One side of a model telescope carries a cluster of small instruments, about 1 kg in all. They should be built up on the bench and go onto the telescope as one unit. Design the member that they share.

Datum: the underside of the lower supporting frame, with the member's back on the frames' flat edges. That frame has a tapped M4 hole at 6 mm. Two more frames touch the back at 240 to 252 and 480 to 492 mm. At 492 mm a 6 mm thick ring overhangs, with two 4.3 mm holes, 8 mm either side of the middle and 4 mm out from the back. Bars on both sides leave 67 mm of width.

Six brackets sit on the front, with M4 threads facing back at 51, 198, 282, 314, 328 and 463 mm. One a year, for indoor use.

A unit that goes on whole should need few fixings on the telescope. The top end carries two 4 mm pins that push up into the ring's holes, and one countersunk M4 at the foot then holds it. Two pins also stop it twisting.

Flat aluminium bar, 25 x 8 mm, leaves 2 mm each side of a 4 mm pin hole in its end. The holes are reamed 8 mm deep, so 12 mm pins can stand 5 mm out.

The bar is 491.5 mm long. The 0.5 mm left under the ring means that the pins place it and the end face does not jam.

The brackets' screws come from behind through six 4.5 mm holes. All six lie between the frames, so their heads have room. The holes are drilled in a jig after sawing.

The model, in FreeCAD:

```python
"""Flank rail. Its back is at x = 0, and the brief's datum, the underside of the lower frame, is at z = 274."""

import math
import FreeCAD as App
import Part
from FreeCAD import Vector


def tan(a):
    return math.tan(math.radians(a))


CLEAR = {3: 3.4, 3.5: 3.9, 4: 4.5, 5: 5.5, 6: 6.6, 8: 9.0, 10: 11.0}  # ISO 273 medium
SINK = 2.24  # ISO 10642 head, times the thread
POINT = 118
PRESS = 0.02
LEAD_IN = 0.4
COLLAR_T = 20
BASE_T = 10
FLANGE_T = 4
TRUSS_Z, BAY, FRAME_T = COLLAR_T + BASE_T + FLANGE_T, 240, 12
FRAME_Z = [TRUSS_Z + BAY * k for k in range(4)]
TRUSS_TOP = FRAME_Z[3] + FRAME_T
BAR_W = 25
BAR_T = 8
FLANK_STRAP_Z = (321, 468, 598)
BRACKET_T = 8
YOKE_Z = 733
FINDER_FOOT_Z = 552
FINDER_BRIDGE_Z = 584
RAIL_PIN_D, RAIL_PIN_L, RAIL_PIN_OUT, RAIL_PIN_Y, RAIL_GAP = 4, 12, 5, 8, 0.5  # the flank rail's top is pinned into the front ring
DOWN = Vector(0, 0, -1)


def through(at, along, d, wall, sink=0):
    return at, along, d, wall + 0.5, sink, 0


def countersunk(at, along, size, wall):
    return through(at, along, CLEAR[size], wall, sink=SINK * size)


def reamed(at, along, d, depth):
    return at, along, round(d - 0.2, 1), depth, round(d + 2 * LEAD_IN, 1), d


def drill(part, holes):
    """Drills the holes in the part."""
    for at, along, d, depth, sink, ream in holes:
        part = part.cut(Part.makeCylinder((ream or d) / 2, depth, at, along))
        if sink:
            part = part.cut(Part.makeCone(sink / 2, 0, sink / 2, at, along))
        part = part.cut(Part.makeCone(d / 2, 0, d / 2 / tan(POINT / 2), at + along * depth, along))
    return part


INWARD = Vector(-1, 0, 0)
FRAME_SCREW_Z = [z + FRAME_T / 2 for z in FRAME_Z]
FLANK_SCREW_Z = [z + BRACKET_T / 2 for z in (*FLANK_STRAP_Z, FINDER_FOOT_Z, FINDER_BRIDGE_Z, YOKE_Z)]
FLANK_RAIL_SPAN = (FRAME_Z[1], TRUSS_TOP - RAIL_GAP)


def bar_holes(sunk, plain=()):
    return ([countersunk(Vector(BAR_T, 0, z), INWARD, 4, BAR_T) for z in sunk]
            + [through(Vector(BAR_T, 0, z), INWARD, CLEAR[4], BAR_T) for z in plain])


RAIL_PIN_HOLES = [reamed(Vector(BAR_T / 2, s * RAIL_PIN_Y, FLANK_RAIL_SPAN[1]), DOWN, RAIL_PIN_D - PRESS, RAIL_PIN_L - RAIL_PIN_OUT + 1) for s in (-1, 1)]
FLANK_RAIL_HOLES = bar_holes(FRAME_SCREW_Z[1:2], FLANK_SCREW_Z) + RAIL_PIN_HOLES
span = FLANK_RAIL_SPAN
holes = FLANK_RAIL_HOLES

bar = Part.makeBox(BAR_T, BAR_W, span[1] - span[0], Vector(0, -BAR_W / 2, span[0]))
bar = drill(bar, holes)

result = bar
Part.show(result)
```
